This plate locates the carbide cutting blocks in the entry half of a lamination tool. Datum: tool centre, underside; the plate runs from a neighbour at x 19 to x 313, inside y ±120.

Blocks, 25 high, enter from below by hand, with central heels on both y flanks, 1.5 out, 5 high: 12×12 at (268.5,±22.3), heels 4 long; 20×20 at (242,0), heels 6; 62×63 at (189,0) and (83,0), heels 20, shifted +6 and −6. Both large blocks lose 5 mm off their (−x,−y) corner, the second also off (+x,−y).

Other neighbours: bushes 32, x 74.5/260, y ±74; sprung pins stopping underneath, 10 mm at x 44.5/123.5/151, y ±31, and 6 mm at (235.5,±22.3), (297,±22.3), (268.5,0); flanges 62 at (187,±122.5); M8 screws, x 39.5/124/212/293, y ±64; 10 m6 dowels (104,64), (231,−64); rails on top, M4 at x 240/297 and 5 m6 dowels at x 254.5/283, y ±38.

The face loses 1 mm to sharpening.

The blocks carry the cutting force down past this plate. Its work is to hold position and resist wear from strip and sliding pins, so I choose D2, hardened. It is milled, drilled and tapped while soft. The windows, the dowel holes and slots, and the pin and bush bores are wire-cut after hardening, which moves the steel by more than their fits allow. The windows' flanks are then ground. The heel recesses are roughed soft and milled to depth after hardening, from the ground underside, as they leave the heels only 0.01 mm of play in height.

It is 25 mm thick, flush with the blocks, and 216 wide, scalloped to a 34.5 radius round the 62 mm flanges. Heel recesses 5.01 deep trap each block against the plate below, with 0.5 mm of room around the heels. Window corners are 0.8 mm.

Screw heads sit in counterbores 12 deep, so an 8 mm head stays 4 mm under the face and sharpening never reaches it. The counterbore floors have a 0.76 mm corner against quench cracks. Of each rail's two dowels, one enters a round hole and the other a slot 6 mm long, so small errors in their spacing do not bind.

The part in build123d (millimetres):

```python
"""Entry die plate."""

from math import cos, radians, sin, tan
from build123d import *

DOWN = (Align.CENTER, Align.CENTER, Align.MAX)


def pairs(xs, y):
    """Places on both sides of the strip."""
    return [(x, side * y) for x in xs for side in (-1, 1)]


PITCH = 53
PILOT_D = 5
PILOT_Y = 22.3
PILOT_ROOM = PILOT_D + 0.1  # the holes that the pilots enter
BLANK_X = -235
IDLE_X, LOCK_X, SPLIT_X, SLOT2_X, SLOT1_X, SHAFT_X = (BLANK_X + n * PITCH for n in (1, 2, 4, 6, 8, 9))
PIERCE_X = SHAFT_X + PITCH / 2
PILOTS = pairs([PIERCE_X - n * PITCH for n in range(11)], PILOT_Y)
DIMPLE_R = 18
DIMPLES = [(DIMPLE_R, 0, 0), (0, DIMPLE_R, 90), (-DIMPLE_R, 0, 0), (0, -DIMPLE_R, 90)]  # x, y, angle
REST_D, RESTS = 7, [(IDLE_X + x, y) for x, y, _ in DIMPLES if x >= 0]  # room for the dimples at the idle station
LENGTH = 626
EDGE_BREAK = 0.5  # on the lower edges of shoe and plates, the end notch and the mouths that take a finger
PLATE_W = 216
DIE_T = 25
ENTRY, EXIT = 1, -1
SEAM_X, SEAM_GAP, SEAM_CORNER = 19, 0.6, 1.5
DIE_CORNER = 8
DIE_EDGE = 1.2
NOTCH_W, NOTCH_DEPTH, NOTCH_R = 65, 12, 1  # where the skeleton leaves
TAP_DRILL = {4: 3.3, 8: 6.8, 16: 14}
SCREW_CLEAR = 9
SCREW_SINK_D = 15
SCREW_SINK = 12
SCREW_SINK_R = 0.762  # the bull mill's corner, against quench cracks
SCREWS = pairs((-293, -197, -101, -1.5, 39.5, 124, 212, 293), 64)
DOWEL_D, DOWELS = 10, [(-218, 64), (-84, -64), (104, 64), (231, -64)]
SLIP = 0.012
MAIN_RELIEF_R = 34.5
MAIN_X, MAIN_Y, MAIN_SHIFT = 187, 122.5, 10  # one post is shifted, so the halves mate only one way round
MAINS = pairs([MAIN_X], MAIN_Y) + [(-MAIN_X - MAIN_SHIFT, -MAIN_Y), (-MAIN_X, MAIN_Y)]
INNER_OD = 32
INNERS = pairs((-251.5, -56.5, 74.5, 260), 74)
WIRE_R = 0.2  # corner that the wire leaves
DIE_R = 0.8  # corners of the dies and their windows
PILOT_DIE, SHAFT_DIE, SLOT_DIE, LOCK_DIE, SPLIT_DIE = (12, 12), (20, 20), (62, 63), (12, 9), (10, 7)
SLOT_DIE_CORNER, SPLIT_DIE_R = 5, 3
HEEL_W, HEEL_H, HEEL_ROOM, HEEL_PLAY = 1.5, 5, 0.5, 0.01  # two heels, in a recess under the plate, hold each die down
SLOT_HEEL_X = {SLOT1_X: 6, SLOT2_X: -6}  # off centre, so that a slot die seats only in its own window
RING_OD = 78
KEY_D = 8
KEY_AT = (BLANK_X - RING_OD / 2, 0)
LIFTER_D = 10
LIFTER_Y = 31
LIFTERS = pairs((-142, -84, -35, 44.5, 123.5, 151), LIFTER_Y)
EXIT_RAIL_X, EXIT_PIN_X = -232, 41
PIN_D = 6
PINS = pairs((235.5, 297), PILOT_Y) + [(PIERCE_X, 0)] + pairs((EXIT_RAIL_X - EXIT_PIN_X, EXIT_RAIL_X + EXIT_PIN_X), 26)
ENTRY_HOLE_Y = 38
ENTRY_SCREW_X = (240, 297)
ENTRY_DOWEL_X = (254.5, 283)
EXIT_HOLE_Y = 40
EXIT_SCREW_X = (-53, 53)
EXIT_DOWEL_X = (-29, 29)
RAIL_SCREW_M = 4
RAIL_DOWEL_D = 5
RAIL_THREAD = 10
RAIL_DRILL = 14
RAIL_SCREWS = pairs(ENTRY_SCREW_X, ENTRY_HOLE_Y) + pairs([EXIT_RAIL_X + x for x in EXIT_SCREW_X], EXIT_HOLE_Y)
DOWEL_SLOT_L, DOWEL_SLOT_R = 6, 2  # of a rail's dowels one stands in a round hole, the other in a slot along the strip
IN_HOLES, IN_SLOTS = (pairs([a], ENTRY_HOLE_Y) + pairs([EXIT_RAIL_X + b], EXIT_HOLE_Y) for a, b in zip(ENTRY_DOWEL_X, EXIT_DOWEL_X))


def box(length, width, r):
    return [(x * length / 2, y * width / 2, r) for x, y in ((-1, -1), (1, -1), (1, 1), (-1, 1))]


def placed(corners, x, y, angle=0):
    c, s = cos(radians(angle)), sin(radians(angle))
    return [(x + u * c - v * s, y + u * s + v * c, r) for u, v, r in corners]


def outline(corners):
    with BuildSketch(mode=Mode.PRIVATE) as sketch:
        Polygon(*[corner[:2] for corner in corners], align=None)
        for x, y, r in corners:
            fillet(sketch.vertices().sort_by_distance((x, y, 0))[0], r)
    return sketch.sketch


def slot_die_outline(station):
    """The first die has one corner cut off and the second two, which tell them apart and show the way round."""
    x, y, c = SLOT_DIE[0] / 2, SLOT_DIE[1] / 2, SLOT_DIE_CORNER
    right = [(x, -y)] if station == SLOT1_X else [(x - c, -y), (x, c - y)]
    return [(u, v, DIE_R) for u, v in [(-x, c - y), (c - x, -y), *right, (x, y), (-x, y)]]


def heels(length, width, x=0):
    """The outline over both heels of a die, which are a third of its length."""
    return placed(box(length // 3, width + 2 * HEEL_W, WIRE_R), x, 0)


def slot_shape(station):
    return slot_die_outline(station), heels(*SLOT_DIE, SLOT_HEEL_X[station])


PILOT_SHAPE, SHAFT_SHAPE, LOCK_SHAPE = ((box(*size, DIE_R), heels(*size)) for size in (PILOT_DIE, SHAFT_DIE, LOCK_DIE))
SPLIT_SHAPE = box(*SPLIT_DIE, SPLIT_DIE_R), heels(*SPLIT_DIE)
DIES = {  # (edge, heels), place
    ENTRY: [(PILOT_SHAPE, at) for at in PILOTS[:2]] + [(SHAFT_SHAPE, (SHAFT_X, 0))] + [(slot_shape(x), (x, 0)) for x in (SLOT1_X, SLOT2_X)],
    EXIT: [(shape, (centre + x, y, a)) for shape, centre in ((SPLIT_SHAPE, SPLIT_X), (LOCK_SHAPE, LOCK_X)) for x, y, a in DIMPLES],
}
WINDOWS, HEELS = ({end: [placed(shape[n], *at) for shape, at in DIES[end]] for end in DIES} for n in (0, 1))
END_NOTCH = placed(box(2 * NOTCH_DEPTH, NOTCH_W, NOTCH_R), -LENGTH / 2, 0)
DOWEL_SLOT = box(DOWEL_SLOT_L, RAIL_DOWEL_D + SLIP, DOWEL_SLOT_R)
PLATE_PILOTS = [(x, y) for x, y in PILOTS if IDLE_X < x < SEAM_X]


def on(end, places):
    """The places that lie on the entry or the exit plate."""
    return [at for at in places if (at[0] - SEAM_X) * end > 0]


def dowel_slots(end):
    return [placed(DOWEL_SLOT, *at) for at in on(end, IN_SLOTS)]


def plate_outline(end, corner):
    seam, far = SEAM_X + end * SEAM_GAP / 2, end * LENGTH / 2
    with BuildSketch(mode=Mode.PRIVATE) as sketch:
        with Locations(((seam + far) / 2, 0)):
            Rectangle(abs(far - seam), PLATE_W)
        for x, size in ((far, corner), (seam, SEAM_CORNER)):
            chamfer(sketch.vertices().filter_by_position(Axis.X, x - 0.1, x + 0.1), size)
        with Locations(on(end, MAINS)):
            Circle(MAIN_RELIEF_R, mode=Mode.SUBTRACT)
    return sketch.sketch


def tapped(m, thread, drill):
    """The room of a blind tapped hole, from z = 0 down."""
    r = TAP_DRILL[m] / 2
    with BuildPart(mode=Mode.PRIVATE) as room:
        with BuildSketch(Plane.XZ):
            Polygon((0, 0), (0, -drill - r * tan(radians(20))), (r, -drill), (r, -thread), (m / 2, -thread), (m / 2, 0), align=None)
        revolve()
    return room.part


def mouth(d):
    """The room of the edge break on a hole, from z = 0 down."""
    return Cone(d / 2, d / 2 + EDGE_BREAK, EDGE_BREAK, align=DOWN, mode=Mode.PRIVATE)


def notch_break(corners, z, size):
    """The room of the edge break round a notch, from z up; a negative size runs down."""
    with BuildPart(mode=Mode.PRIVATE) as room:
        with BuildSketch(Plane.XY.offset(z)):
            add(outline(corners))
            offset(amount=abs(size))
        extrude(amount=size, taper=45)
    return room.part


DIE_HOLES = [(REST_D, RESTS)]
DIE_DATUMS = [(DOWEL_D + SLIP, DOWELS), (RING_OD, [(BLANK_X, 0)])]
DIE_FITS = [(INNER_OD, INNERS), (LIFTER_D, LIFTERS), (PIN_D, PINS), (PILOT_ROOM, PLATE_PILOTS),
            (KEY_D + SLIP, [KEY_AT]), (RAIL_DOWEL_D + SLIP, IN_HOLES)]


def at(places, z, piece, turn=(0, 0, 0)):
    return [Location((x, y, z), turn) * piece for x, y in places]


end = ENTRY

hole = tapped(RAIL_SCREW_M, RAIL_THREAD, RAIL_DRILL)
with BuildPart() as plate:
    extrude(plate_outline(end, DIE_CORNER), DIE_T)
    chamfer(plate.edges().group_by(Axis.Z)[-1], DIE_EDGE)
    chamfer(plate.edges().group_by(Axis.Z)[0], EDGE_BREAK)
    with BuildSketch():
        add([outline(corners) for corners in WINDOWS[end] + dowel_slots(end) + ([END_NOTCH] if end == EXIT else [])])
        for d, places in DIE_HOLES + DIE_DATUMS + DIE_FITS:
            if on(end, places):
                with Locations(on(end, places)):
                    Circle(d / 2)
    extrude(amount=DIE_T, mode=Mode.SUBTRACT)
    with BuildSketch():
        add([outline(corners) for corners in HEELS[end]])
        offset(amount=HEEL_ROOM)
    extrude(amount=HEEL_H + HEEL_PLAY, mode=Mode.SUBTRACT)
    with Locations((0, 0, DIE_T)):
        with Locations(on(end, SCREWS)):
            CounterBoreHole(SCREW_CLEAR / 2, SCREW_SINK_D / 2, SCREW_SINK)
        with Locations(on(end, RAIL_SCREWS)):
            add(hole, mode=Mode.SUBTRACT)
    add(at(on(end, SCREWS), DIE_T, mouth(SCREW_SINK_D)), mode=Mode.SUBTRACT)
    if end == EXIT:
        add([notch_break(END_NOTCH, 0, EDGE_BREAK), notch_break(END_NOTCH, DIE_T, -EDGE_BREAK)], mode=Mode.SUBTRACT)
    floors = plate.faces().filter_by(Plane.XY).filter_by_position(Axis.Z, DIE_T - SCREW_SINK - 0.1, DIE_T - SCREW_SINK + 0.1)
    fillet([floor.outer_wire().edge() for floor in floors], SCREW_SINK_R)

result = plate.part
```
